A toy police car has no lights, yet its headlamps should look lit: clear cyan, with sparkle. This is the right one.

- Datum: x from the nose, y from the middle, z up; mm.
- It sits in a pocket of the fender, 0.9 deep, seen from above as (11.4, 31.8), (11.4, 29.4), (15, 30.4), (26, 36.2), (35, 42.4), (36, 44.6), (27, 43.7), (19, 42.3).
- The fender's curved surface climbs through z 29 at x 9, 37 at x 23 and 46 at x 42.
- The pocket's walls lean in by 0.6° on the way down, from that outline at z 48.
- Outside the pocket's front outer edge, from (11.4, 30.3) round to (18, 40.9), runs a bezel: a step sunk 0.4 into the fender, mostly 0.3 to 0.8 wide.
- The pocket has a through hole of 2.1 at (21, 37), along z.
- Children will pick at its edge, and it must not come out.
- 100,000 a year.

To look lit without a lamp, the piece has to be clear and catch light, so it is tinted polycarbonate moulded against a polished cavity.

Its underside follows the pocket's floor with 0.05 left for cement, and it stays clear at the edges, by about 0.15 where they lie lowest and 0.4 where they lie highest, as its sides and the pocket's lean apart. Round most of its edge it stands only 0.2 above the fender, which gives a fingernail little to catch. That makes it 1.05 thick. Three raised facets add 0.35 and break up the reflection.

Along the bezel, 0.4 + 0.2 = 0.6 of its edge is bare, and a fingernail can catch it. There the cement cannot be trusted to hold it. The piece is thin and bends, so a pick peels it and loads only the first millimetre or so of cement: 20 N under a nail 8 mm wide pulls there with about 3 × 20 / (8 × 1.05) = 7 MPa, and a sound cemented joint between polycarbonate and the fender's ABS takes several MPa. As drawn, then, the lamp may be picked off. Its top must be bevelled along the bezel, 0.6 down at the edge and 1 wide, so that it meets the bezel's floor and leaves nothing to catch; 0.45 of the edge still stands in the pocket. The cement must cover the floor right up to that edge.

A 2 mm peg goes into the fender's hole. It places the lamp while the cement sets and adds glued area. Facets and peg both lie along the pull, so the tool simply opens and shuts.

The part in build123d (millimetres):

```python
"""Right headlamp."""

import math
from functools import cache
from build123d import *

DRAFT, LEAST_DRAFT = 0.8, 0.6
FENDER_ROWS = [
    (4, (19, 26.9), (25, 26.7), (33, 26), (38, 25), (39, 21)),
    (9, (19, 29.2), (27, 29.5), (36.2, 28.5), (40.6, 27.8), (41.3, 21.5)),
    (23, (19, 36.8), (32, 37.7), (41.6, 37.3), (44.6, 34.3), (45.4, 23)),
    (42, (19, 41.9), (38.9, 45.6), (46.8, 46.6), (47.6, 43.6), (48.3, 23)),
    (60, (19, 42.4), (42.1, 48.1), (47.1, 47.3), (47.8, 43.1), (48.6, 23)),
    (74, (19, 42.2), (41.7, 46.2), (45.6, 44.7), (47.6, 41.2), (48.4, 23)),
    (79, (19, 42), (41.5, 45.6), (45, 44), (47.6, 41), (48.4, 23))]
LAMP_PLAN = [(11.4, 31.8), (11.4, 29.4), (15, 30.4), (26, 36.2), (35, 42.4), (36, 44.6), (27, 43.7), (19, 42.3)]
LAMP_FACETS = [[(14, 31), (20, 35), (19, 39.5)], [(21.5, 35), (24.5, 36.4), (24.5, 41.2), (20.5, 40.4)], [(26, 37.5), (32, 41.6), (26, 41.6)]]
LAMP_PEG, LAMP_PEG_D, LAMP_DEPTH = (21, 37), 2, 0.9


def spot(u, v, level, axis):
    """The point (u, v) of a sketch across that axis: (x, y) across z, (x, z) across y, (y, z) across x."""
    return Vector(*{"z": (u, v, level), "y": (u, level, v), "x": (level, u, v)}[axis])


def outline(points, level, axis="z", inset=0):
    """A closed sketch through points (u, v) or (u, v, corner radius), moved in by inset."""
    flat = [Vector(*p[:2]) for p in points]
    hand = math.copysign(1, sum(a.cross(b).Z for a, b in zip(flat, flat[1:] + flat[:1])))
    corners = []
    for k, p in enumerate(points):
        a, b = (flat[k] - flat[k - 1]).normalized(), (flat[(k + 1) % len(flat)] - flat[k]).normalized()
        at = flat[k] + Vector(-a.Y - b.Y, a.X + b.X) * (hand * inset / (1 + a.dot(b)))
        if len(p) == 2:
            corners.append([at])
            continue
        turn, radius = math.acos(a.dot(b)), max(p[2] - inset * math.copysign(1, hand * a.cross(b).Z), 0.1)
        leg = radius * math.tan(turn / 2)
        corners.append([at - a * leg, at + (b - a).normalized() * radius * (1 / math.cos(turn / 2) - 1), at + b * leg])
    corners, edges = [[spot(p.X, p.Y, level, axis) for p in corner] for corner in corners], []
    for corner, following in zip(corners, corners[1:] + corners[:1]):
        edges += [Edge.make_three_point_arc(*corner)] if len(corner) > 1 else []
        edges.append(Edge.make_line(corner[-1], following[0]))
    return Wire(edges)


def lean(depth, draft=DRAFT):
    return abs(depth) * math.tan(math.radians(draft))


def prism(points, start, end, axis="z", draft=DRAFT, inset=0, bevel=0):
    """A sketch at start, extruded to end: it narrows by draft (grows, if negative), and its far edge has a bevel."""
    knee = end - math.copysign(bevel, end - start)
    levels = [(start, inset), (knee, inset + lean(knee - start, draft))]
    levels += [(end, levels[1][1] + bevel)] if bevel else []
    return Solid.make_loft([outline(points, level, axis, by) for level, by in levels], ruled=True)


def post(at, d, start, end, axis="z", draft=0):
    """A round post or bore, d across at start."""
    a, b = spot(*at, start, axis), spot(*at, end, axis)
    plane = Plane(a, z_dir=b - a, x_dir=(0, 1, 0) if axis == "x" else (1, 0, 0))
    if draft:
        return Solid.make_cone(d / 2, d / 2 - lean(end - start, draft), abs(end - start), plane)
    return Solid.make_cylinder(d / 2, abs(end - start), plane)


def hull(rows, creases, inset=0, both=False, floor=0, side=False):
    """The solid under a skin (inside it, for a side panel), lofted through its rows and sunk by inset."""
    grid, wires = [[Vector(*p) for p in row[1:]] for row in rows], []
    if both:
        last = len(grid[0]) - 1
        grid = [[Vector(-p.X, p.Y) for p in row[:0:-1]] + row for row in grid]
        creases = sorted({last + k * c for c in creases for k in (1, -1)})
    for i, row in enumerate(grid):
        before, after = max(i - 1, 0), min(i + 1, len(grid) - 1)
        normals = [Vector(a.Y - b.Y, b.X - a.X).normalized() for a, b in zip(row, row[1:])]
        points = []
        for k, p in enumerate(row):
            a, b = normals[max(k - 1, 0)], normals[min(k, len(normals) - 1)]
            slope = (grid[after][k] - grid[before][k]).dot((a + b).normalized()) / (rows[after][0] - rows[before][0])
            p -= (a + b) * (inset * math.hypot(1, slope) / (1 + a.dot(b)))
            points.append(Vector(rows[i][0], p.X, p.Y))
        foot = [Vector(p.X, floor - inset, p.Z) if side else Vector(p.X, p.Y, floor - inset) for p in (points[-1], points[0])]
        close = [points[-1], *foot, points[0]]
        wires.append(Wire([*(Edge.make_bezier(*points[a:b + 1]) for a, b in zip(creases, creases[1:])), *map(Edge.make_line, close, close[1:])]))
    return Solid.make_loft(wires)


fender_skin = cache(lambda inset=0: hull(FENDER_ROWS, (0, 1, 4), inset))


def cut(*solids):
    for solid in solids:
        add(solid, mode=Mode.SUBTRACT)


@cache
def make_headlamp_right():
    with BuildPart() as lamp:
        add(fender_skin(-0.2) & prism(LAMP_PLAN, 24, 48, draft=LEAST_DRAFT, inset=0.3))
        add([fender_skin(-0.55) & prism(plan, 28, 48, draft=LEAST_DRAFT) for plan in LAMP_FACETS])
        cut(fender_skin(LAMP_DEPTH - 0.05))
        add(post(LAMP_PEG, LAMP_PEG_D, 32, 38) & fender_skin(0.3))
    return lamp.part


result = make_headlamp_right()
```
